- Front half of the hollow cover over a toy robot's right shoulder. With a back half it joins the arm to the stub that swings it.
- Datum: where the shoulder's axis leaves the body. The axis rises outward by 24°, and the body's face is square to it there. The seam is the upright plane through the axis.
- Stub, measured along the axis: 9 mm journal, a 12.4 mm flange from 2.25 to 3.7, then a rubber O-ring (7 mm bore, 2 mm cord) at 5.1 in a 7.2 mm groove.
- The ring must carry the arm, yet slip when a child turns it.
- Upper arm: a 14 mm tube, bent downward all the way from its end at a radius of 21 to its middle line, whose end lies 19.9 outward and 1.1 below the datum and points inward and up at 28°. It ends in a square, 11.2 across corners, between two collars 2.2 apart; it may not turn.
- A child pulls the arm outward with 70 N, half of it on this part.
- 200,000 a year; it is seen from the front and closed by hand from behind.

Two things meet in this shell: a stub that must turn under force, and an arm that must not turn at all. Both are gripped at the seam, so the half needs only a straight pull. It is injection moulded in ABS with 1.6 mm walls.

- **Stub:** the end wall has a half-round seat of 9.2 mm behind which the 12.4 mm flange catches. The two halves give 54 mm², so 70 N makes a pressure of 1.3 MPa; how far the end wall bends is to be tested.
- **O-ring:** a rib 2 mm wide carries a 10.4 mm seat. Over the 7.2 mm groove that leaves 1.6 mm for the 2 mm cord, a squeeze of a fifth.
- **Upper arm:** a 1.3 mm rib stands between the collars, with half of a square hole. Two of the square's corners lie in the seam, so it drops straight in. The pull on the arm comes in through this rib: of 35 N outward, 31 N lies along the tube and acts about 10 mm above the rib's root. That is 18 mm wide and 1.6 mm thick, so alone it would bend at about 40 MPa, where ABS yields. Two webs 1.2 mm thick therefore prop it from the wall where the tube leaves. They stand 4 mm to either side of the tube's middle, in line with where the collar bears, and stop 7.2 mm from the seam, clear of the tube. The load then acts only about 4 mm beyond them, where the rib is 1.45 mm thick: 124 N mm on 6.3 mm³ makes about 20 MPa.
- **Fastening:** two bosses take screws from behind and leave the front clean.

The end wall stands 0.3 mm from the body's face. Nothing else keeps the arm from sliding in by that much, so whether it rubs is to be tested. A stepped cap stands up to 1.9 mm proud of the cover. If it were solid, the wall there would be up to 3.5 mm thick: it would sink on the side that is seen, and take almost five times as long to cool as 1.6 mm. So the hollow is carried up into the cap, which leaves 1.6 mm there too, and about 2 mm along the steps. Whether the roots of the ribs show on the front is to be seen on the first mouldings.

CAD program (CadQuery, mm):

```python
"""Right shoulder front."""

import math
import cadquery as cq

WALL = 1.6
DRAFT = 1
GAP = 0.15
PILOT_D = 1.8
BOSS_D = 4.6
SHOULDER_TILT = 24
COVER_ROWS = ((-3, -13.8, 14.8, 16), (3, -15.3, 17, 17.2), (10, -16.8, 18.3, 17.8), (17, -17.3, 17, 17.2),
              (26, -16.3, 10.8, 15), (33, -14.3, 5, 11.5), (38.5, -11.5, -0.5, 6.8), (41, -8.4, -4.4, 2.4))
COVER_FULL, COVER_GAP = 2.4, 0.3
COVER_CAP = ((-15, -22, 0), (12, -22, 0), (10.5, 8, 25), (25, 31, 0), (-15, 31, 0))
COVER_CAP_STEPS = ((0.7, 1.4), (1.9, -0.5))  # each: height, and how far it reaches past the cap's outline
COVER_SCREWS, COVER_JOINT = ((7.5, 14), (23, 17.5)), -1
STUB_D = 9
KEY_CORNERS = 11.2  # the squares that key cover, upper arm and forearm
RING_CORD = 2
RING_Y = 5.1
RING_SEAT_D = 10.4
ELBOW_X, ELBOW_Y = 31, -18.5
ELBOW_R, ELBOW_D, ELBOW_ANGLE = 21, 14, 59
FOREARM_TILT = 3

ALONG_SHOULDER = cq.Location((0, 0, 0), (0, 0, 1), SHOULDER_TILT - 90)  # Y along the shoulder's axis
AT_ELBOW = cq.Location((ELBOW_X, ELBOW_Y, 0), (0, 0, 1), FOREARM_TILT)
ELBOW_TOP = cq.Location((-ELBOW_R, 0, 0), (0, 0, 1), ELBOW_ANGLE) * cq.Location((ELBOW_R, 0, 0))


def oblong(x0, x1, y0, y1, r=0):
    return (x0, y0, r), (x1, y0, r), (x1, y1, r), (x0, y1, r)


def outline(corners, grow=0, z=0):
    """The closed wire through corners that run anticlockwise, moved outward by grow."""
    points, arcs, edges = [cq.Vector(x, y, z) for x, y, _ in corners], [], []
    for k, (*_, r) in enumerate(corners):
        come, go = (points[k] - points[k - 1]).normalized(), (points[(k + 1) % len(points)] - points[k]).normalized()
        turn = math.atan2(come.cross(go).z, come.dot(go))
        outward = cq.Vector(come.y + go.y, -come.x - go.x, 0).normalized()
        corner = points[k] + outward * (grow / math.cos(turn / 2))
        r = r and max(r + grow * math.copysign(1, turn), 0.2)
        back = r * abs(math.tan(turn / 2))
        middle = corner - outward * math.copysign(r / math.cos(turn / 2) - r, turn)
        arcs.append((r, corner - come * back, middle, corner + go * back))
    for (r, start, middle, end), following in zip(arcs, arcs[1:] + arcs[:1]):
        if r:
            edges.append(cq.Edge.makeThreePointArc(start, middle, end))
        edges.append(cq.Edge.makeLine(end, following[1]))
    return cq.Wire.assembleEdges(edges)


def prism(corners, z0, z1, draft=DRAFT, grow=0):
    """An outline drawn from z0 to z1. It narrows on the way by the draft, or widens if that is negative."""
    end = grow - abs(z1 - z0) * math.tan(math.radians(draft))
    return cq.Solid.makeLoft([outline(corners, grow, z0), outline(corners, end, z1)], True)


def rib(x0, x1, y0, y1, z0, z1):
    """A rib with its free edge at z0, which thickens toward its root."""
    return prism(oblong(x0, x1, y0, y1), z0, z1, -0.6)


def turned(x, y, profile):
    """A body of revolution about the vertical through x, y, from points (radius, height)."""
    plane = cq.Plane(origin=(x, y, 0), xDir=(0.6, 0.8, 0), normal=(0.8, -0.6, 0))
    return cq.Workplane(plane).polyline(profile).close().revolve(360, (0, 0, 0), (0, 1, 0))


def stations(rows, inset):
    """Evenly spaced sections (y, x0, x1, depth) on a smooth curve through the rows, moved square to the surface by inset."""
    steps = [math.hypot(b[0] - a[0], (b[2] - b[1] - a[2] + a[1]) / 2) for a, b in zip(rows, rows[1:])]
    rates = [[(v - u) / h for u, v in zip(a, b)] for a, b, h in zip(rows, rows[1:], steps)]
    slopes = [[(p * k + q * h) / (h + k) for p, q in zip(a, b)] for a, b, h, k in zip(rates, rates[1:], steps, steps[1:])]
    slopes = [[1.5 * p - q / 2 for p, q in zip(rates[0], slopes[0])], *slopes, [1.5 * p - q / 2 for p, q in zip(rates[-1], slopes[-1])]]
    count = len(rows) * 3 // 2
    for i in range(count + 1):
        t, k = sum(steps) * i / count, 0
        while k < len(steps) - 1 and t > steps[k]:
            t, k = t - steps[k], k + 1
        h, t = steps[k], t / steps[k]
        cubics = [(a, p * h, 3 * (b - a) - (2 * p + q) * h, 2 * (a - b) + (p + q) * h)
                  for a, b, p, q in zip(rows[k], rows[k + 1], slopes[k], slopes[k + 1])]
        y, x0, x1, depth = (a + t * (b + t * (c + t * d)) for a, b, c, d in cubics)
        dy, dx0, dx1, dz = (b + t * (2 * c + 3 * t * d) for _, b, c, d in cubics)
        swell = (dx1 - dx0) / 4 + dz / 2
        shift = inset * swell / math.hypot(dy, swell)
        left, right, deep = ((shift * rate - inset * math.hypot(dy, rate)) / dy for rate in (-dx0, dx1, dz))
        yield y + shift, x0 - left, x1 + right, depth + deep


def skin(rows, full, inset, lean=0.04):
    """Half of a smooth body along Y, inset from its outer surface. full: 2 is an ellipse, 3 nearly square.
    Its walls lean in from the parting for draft, and it reaches a little past the parting."""
    past, wires = 0.6 + inset / 8, []
    turns = [k * math.pi / 12 for k in range(13)]
    unit = []
    for t in turns:
        size = (abs(math.cos(t)) ** full + abs(math.sin(t)) ** full) ** (1 / full)
        unit.append((math.cos(t) / size, math.sin(t) / size))
    for y, x0, x1, depth in stations(rows, inset):
        half, high = (x1 - x0) / 2, depth + past
        points = [cq.Vector(x0 + half * (1 + u * (1 - lean * v)), y, high * v - past) for u, v in unit]
        ends = [cq.Vector(-lean * half, 0, way * high) for way in (1, -1)]
        curve = cq.Edge.makeSpline(points, tangents=ends, parameters=turns, scale=False)
        wires.append(cq.Wire.assembleEdges([curve, cq.Edge.makeLine(points[-1], points[0])]))
    faces = sorted(cq.Solid.makeLoft(wires).Faces(), key=lambda f: f.Center().z)
    flat = cq.Face.makeFromWires(faces[0].outerWire())
    return cq.Solid.makeSolid(cq.Shell.makeShell([flat, *faces[1:]])).fix()


def cover_skin(inset):
    return cq.Workplane(obj=skin(COVER_ROWS, COVER_FULL, inset).moved(ALONG_SHOULDER))


def ridge(corners, grow=0):
    """An outline carried through a half shell, with the draft of something that stands out."""
    return prism(corners, -2, 38, DRAFT, grow + 0.3)


def boss(x, y, joint, d=BOSS_D):
    """A screw boss from where the shells meet to the wall."""
    root = d / 2 + (36 - joint) * math.tan(math.radians(0.6))
    return turned(x, y, [(0, joint), (d / 2, joint), (root, 36), (0, 36)])


def pilot(x, y, joint, d=PILOT_D, deep=20, lead=0.3):
    """The hole that a screw forms its thread in; it has its size halfway down the thread."""
    r = (d + 0.06) / 2
    end = r - deep * math.tan(math.radians(0.6))
    return turned(x, y, [(0, joint), (r + lead, joint), (r, joint + lead), (end, joint + deep), (0, joint + deep)])


def cover_bounds(inset):
    return prism(oblong(-30, 30, COVER_GAP, 60), -2, 38, 0.6, -inset).moved(ALONG_SHOULDER)


def cover_form():
    form = cover_skin(0)
    for high, reach in COVER_CAP_STEPS:
        form = form.union(cover_skin(-high).intersect(ridge(COVER_CAP, reach)))
    return form.intersect(cover_bounds(0))


def cover_room(inset):
    """The hollow. It is carried up into the cap, 2 mm inside the edge of each step."""
    room = cover_skin(inset)
    for high, reach in COVER_CAP_STEPS:
        room = room.union(cover_skin(inset - high).intersect(ridge(COVER_CAP, reach - 2)))
    return room.intersect(cover_bounds(inset))


def cover_openings():
    """Round seats for the stub and its O-ring, a square one for the upper arm, and the hole where that leaves."""
    journal, ring = STUB_D / 2 + 0.1, RING_SEAT_D / 2
    seats = (
        cq.Workplane("YZ")
        .polyline([(-1, 0), (-1, -journal), (3, -journal), (3, -ring), (RING_Y + 2, -ring), (RING_Y + 2, 0)])
        .close()
        .revolve(360, (0, 0, 0), (1, 0, 0))
    )
    key = cq.Workplane("XZ", origin=(0, -1, 0)).polygon(4, KEY_CORNERS + 0.15).extrude(-3.6)
    bend = (
        cq.Workplane("XZ")
        .circle(ELBOW_D / 2 + GAP)
        .revolve(ELBOW_ANGLE + 0.4 - 10, (-ELBOW_R, 0, 0), (-ELBOW_R, 1, 0))
        .rotate((-ELBOW_R, 0, 0), (-ELBOW_R, 0, 1), 10)
    )
    return [seats.val().moved(ALONG_SHOULDER), key.val().moved(AT_ELBOW * ELBOW_TOP), bend.val().moved(AT_ELBOW)]


# Ribs and bosses stand in the room; some reach past the parting
fittings = cq.Workplane(obj=rib(-8, 8, RING_Y - RING_CORD / 2, RING_Y + RING_CORD / 2, 0, 22).moved(ALONG_SHOULDER))
fittings = fittings.union(cq.Workplane(obj=rib(-8.5, 9.5, 0.5, 0.5 + 1.3, 0, 22).moved(AT_ELBOW * ELBOW_TOP)))
# two webs prop the rib that takes the arm's pull
for x in (-4, 4):
    fittings = fittings.union(cq.Workplane(obj=rib(x - 0.6, x + 0.6, -8, 1, 7.2, 22).moved(AT_ELBOW * ELBOW_TOP)))
for x, y in COVER_SCREWS:
    fittings = fittings.union(boss(x, y, COVER_JOINT))
for x, y in COVER_SCREWS:
    fittings = fittings.cut(pilot(x, y, COVER_JOINT))

# A form hollowed to its room and cut off at the parting
beyond = cq.Workplane(origin=(-99, -99, -40)).box(198, 349, 40, centered=False)
cover = (
    cover_form()
    .cut(beyond)
    .cut(cover_room(WALL).cut(fittings))
    .union(fittings.intersect(beyond))
)
for opening in cover_openings():
    cover = cover.cut(cq.Workplane(obj=opening))

result = cover.mirror("XY")
```
